The nose of this drone holds its batteries and its steered wheel, and two parallel beams carry them back to the main frames. Design one beam. The datum is its axis, with y aft from the wing's leading edge.

- Frames at y 4 and 388 surround it with openings 20.4 wide and 40.4 high. Those at y -365 and -215 reach up only to its axis, and hold its lower half in notches 20.4 wide. A frame at y -535 ends beneath it. Each is 2 mm thick.
- The frame at y 4 shuts the fuel tank's bay, behind it, off from the batteries and switchgear ahead.
- The nose gear hangs on two upright screws at y -455 and -420, inside sleeves of 10 mm diameter and 40 mm length.
- Angles are fixed with 4.8 mm rivets: on both sides at y 405, on the axis, and on the outer side only at y -203 and -28, 5 mm above it. The rearmost angles reach from y 390 to 415.
- Landing puts 1,000 N on the nose wheel, at y -482, shared by both beams.
- 40 a year, outdoors.

Bending decides this beam. Half the landing load, 500 N, acts 0.49 m ahead of the frame at y 4, which makes 243 N m. A 20 x 40 mm tube with 2 mm walls, standing upright, has a section modulus of about 2,100 mm³, so it sees 116 MPa even if the hull's skin gives no help. That suits 6061-T6.

It is sawn from rectangular stock and drilled in a jig. The 10.1 mm holes for the sleeves pass through top and bottom; the sleeves keep the screws from crushing the tube. They lie where the gear's load enters, so the bending moment there is small. The 4.9 mm rivet holes sit on or near the axis, where the side walls carry little bending stress. They cross both walls, so one part serves left and right.

The tube starts at y -540, 5 mm ahead of the first frame, and ends at 417, just past the rear angles.

Open at both ends, it would lead petrol vapour from the tank's bay past the frame at y 4 to the batteries and switchgear, through a bore of 16 x 36 mm. So a plug closes it, 20 mm in from its rear end. The plug is a piece of 6061-T6, 15 x 35 mm and 6 mm thick, set before the beam is fitted in fuel-proof sealant, which fills the 0.5 mm all round it. The program draws plug and sealant as one with the tube. The plug lies from y 391 to 397, ahead of the rivets at y 405, for blind rivets are not vapour-tight.

CAD program (CadQuery, mm):

```python
"""Nose longeron."""

import cadquery as cq

PLATE_T = 2
NOSE_FRAMES = (-535, -365, -215)
TANK_FRAME_Y = 388
BAR = 20
BAR_WALL = 2
CLEAT = (25, 3, 18)
CLEAT_HOLE = 15
RIVET_HOLE = 4.9
FLOOR_SCREW_Y = (-203, -28)
NOSE_BAR_H = 40
PLUG_T, PLUG_IN = 6, 20  # it keeps petrol vapour out of the bore: thickness, and how far in from the rear end
BLOCK_SCREW_Y = (-455, -420)


def rounded_bar(w, h, r, y0, y1):
    return cq.Workplane("XZ", origin=(0, y1, 0)).rect(w, h).extrude(y1 - y0).edges("|Y").fillet(r)


def box_tube(w, h, wall, r, y0, y1):
    bore = rounded_bar(w - 2 * wall, h - 2 * wall, r - wall, y0, y1)
    return rounded_bar(w, h, r, y0, y1).cut(bore)


TANK_FACE = TANK_FRAME_Y + PLATE_T
NOSE_BAR_SIZES = (BAR, NOSE_BAR_H, BAR_WALL, 2.5, NOSE_FRAMES[0] - 5, TANK_FACE + CLEAT[0] + 2)

block_holes = (
    cq.Workplane("XY")
    .pushPoints([(0, y) for y in BLOCK_SCREW_Y])
    .circle(10.1 / 2)
    .extrude(NOSE_BAR_H, both=True)
)
rivet_holes = (
    cq.Workplane("YZ")
    .pushPoints([(TANK_FACE + CLEAT_HOLE, 0), *((y, NOSE_BAR_H / 2 - CLEAT_HOLE) for y in FLOOR_SCREW_Y)])
    .circle(RIVET_HOLE / 2)
    .extrude(BAR, both=True)
)

# the plug, drawn with its sealant, and so as wide as the bore
plug_end = NOSE_BAR_SIZES[-1] - PLUG_IN
plug = rounded_bar(
    BAR - 2 * BAR_WALL,
    NOSE_BAR_H - 2 * BAR_WALL,
    NOSE_BAR_SIZES[3] - BAR_WALL,
    plug_end - PLUG_T,
    plug_end,
)

longeron = box_tube(*NOSE_BAR_SIZES).cut(block_holes).cut(rivet_holes).union(plug)

result = longeron
```
